- Softens the knocks of a 10 kg robot mower that meets walls, pots and people at 0.6 m/s (1.8 J), and shields the cover's nose and front corners.
- Datum: rear axle, centreline, lawn (x, y, z).
- It sits on the cover's skirt, a 3 mm plastic wall. Outline at z 55, from the nose at x 414 rearward, in tangent arcs: radius 280 over 26°, 165 over 49°, 440 over 15°, then straight at y ±225. The wall widens downward by 1°. It runs from z 26 up to 59 or more, and its top edge is rounded by 6 mm.
- Six 4.5 mm holes, square to the wall, at z 43: (392, ±109), (298, ±204), (119, ±225).
- Room: z 20 to 58, up to 25 mm out from the wall, and ahead of x 64, where the skirt's edge begins to climb.
- Nothing hard may stand out.
- Sun, rain, frost. Replaceable after damage. 20,000 a year.

Years of sun and frost point to EPDM, pressed in one piece so that nose and both corners have no joint.

The strip is 32 mm high, from z 24 to 56, and stands 14 mm out from the wall. Its back follows the skirt, draft included, so between z 26 and 53 it lies flat all round. The outer edges are rounded, 12 mm above and 9 below, which leaves a soft nose with no edge to catch on things. The ends are cut on a slant, from x 90 at the bottom to 120 at the top.

It must come off for replacement, so it is screwed, not glued. Each hole is 4.2 mm across with an 8.6 mm counterbore that starts 5 mm from the wall. A button head 2.2 mm high then ends at 7.2 mm, which is 6.6 mm under the rubber's face, 13.8 mm from the wall at this height. A counterbore that started at 11 mm would leave only 0.6 mm over the head: to stop 1.8 J in that would take 3000 N on average, so the rubber would give further and the steel head would meet the shin. Over 6.6 mm it takes 270 N on average. The screws are M4 x 16: they pass 5 mm of rubber, the 3 mm wall and a lock nut 5 mm high, with 3 mm to spare.

The holes point six ways. Slides core them, and the rubber gives as it leaves the mould.

The model, in build123d:

```python
"""Bumper."""

import math
from build123d import *

DRAFT = 1
NOSE_X = 414
SKIRT = [(280, 26), (165, 49), (440, 15), (215, 0), (170, 20), (85, 50)]  # tangent arcs from the nose rearward: radius, angle; with angle 0, a straight of that length
SKIRT_Z = 55  # where that outline holds
BUMPER_Z, BUMPER_OUT = (24, 56), 14
BUMPER_END = [(90, 24), (120, 56)]  # x, z: its slanted ends
BUMPER_SCREW_Z, BUMPER_SCREW_SEAT = 43, 5  # so deep a seat keeps the steel heads 6.6 under the rubber's face
BUMPER_SCREWS = [(0, 0.88), (1, 0.87), (3, 0.22)]  # which arc of the skirt, how far along it


def lean(height, angle=DRAFT):
    return abs(height) * math.tan(math.radians(angle))


def polar(r, angle):
    return r * math.cos(math.radians(angle)), r * math.sin(math.radians(angle))


def turned(profile):
    """A solid of revolution about Z from its radii and heights."""
    return Solid.revolve(Face(Wire.make_polygon([(r, 0, z) for r, z in profile])), 360, Axis.Z)


def skirt_arcs(z, inset):
    """The skirt's left side from the nose rearward: three points of each arc, two of the straight."""
    at, turn, parts = Vector(NOSE_X - inset, 0, z), 0, []
    for size, angle in SKIRT:
        if angle:
            centre = at - Vector(polar(size - inset, turn))
            parts.append([at, *(centre + Vector(polar(size - inset, turn + f * angle)) for f in (0.5, 1))])
        else:
            parts.append([at, at + Vector(polar(size, turn + 90))])
        at, turn = parts[-1][-1], turn + angle
    radius = at.Y / math.sin(math.radians(turn))
    return parts, at - Vector(polar(radius, turn)) - Vector(radius, 0)


def skirt_ring(z, inset):
    parts, tail = skirt_arcs(z, inset)
    right = lambda p: Vector(p.X, -p.Y, p.Z)
    end, nose = parts[-1][-1], parts[0]
    chain = [[end, tail, right(end)], *([right(p) for p in part[::-1]] for part in parts[:0:-1]), [right(nose[2]), nose[0], nose[2]], *parts[1:]]
    return Wire([Edge.make_three_point_arc(*part) if len(part) == 3 else Edge.make_line(*part) for part in chain])


def skirt(t):
    return Solid.make_loft([skirt_ring(z, t + math.copysign(lean(z - SKIRT_Z), z - SKIRT_Z)) for z in (10, 230)], True)


def bumper_screws():
    """A plane on the skirt at each bumper screw, facing out."""
    parts, _ = skirt_arcs(BUMPER_SCREW_Z, -lean(SKIRT_Z - BUMPER_SCREW_Z))
    planes = []
    for k, along in BUMPER_SCREWS:
        edge = Edge.make_three_point_arc(*parts[k]) if len(parts[k]) == 3 else Edge.make_line(*parts[k])
        at, way = edge @ along, edge % along
        planes += [Plane((at.X, side * at.Y, at.Z), z_dir=(way.Y, -side * way.X, lean(1))) for side in (1, -1)]
    return planes


low, high = BUMPER_Z
with BuildPart() as bumper:
    extrude(Face(skirt_ring(low, -BUMPER_OUT)), high - low, (0, 0, 1))
    fillet(bumper.faces().sort_by(Axis.Z)[-1].edges(), 12)
    fillet(bumper.faces().sort_by(Axis.Z)[0].edges(), 9)
    add(skirt(0), mode=Mode.SUBTRACT)
    (x0, z0), (x1, z1) = BUMPER_END
    split(bisect_by=Plane((x0, 0, z0), z_dir=(z1 - z0, 0, x0 - x1)))
    hole = turned([(0, -1), (2.1, -1), (2.1, BUMPER_SCREW_SEAT), (4.3, BUMPER_SCREW_SEAT), (4.3, 20), (0, 20)])
    add([hole.moved(plane.location) for plane in bumper_screws()], mode=Mode.SUBTRACT)

result = bumper.part
```
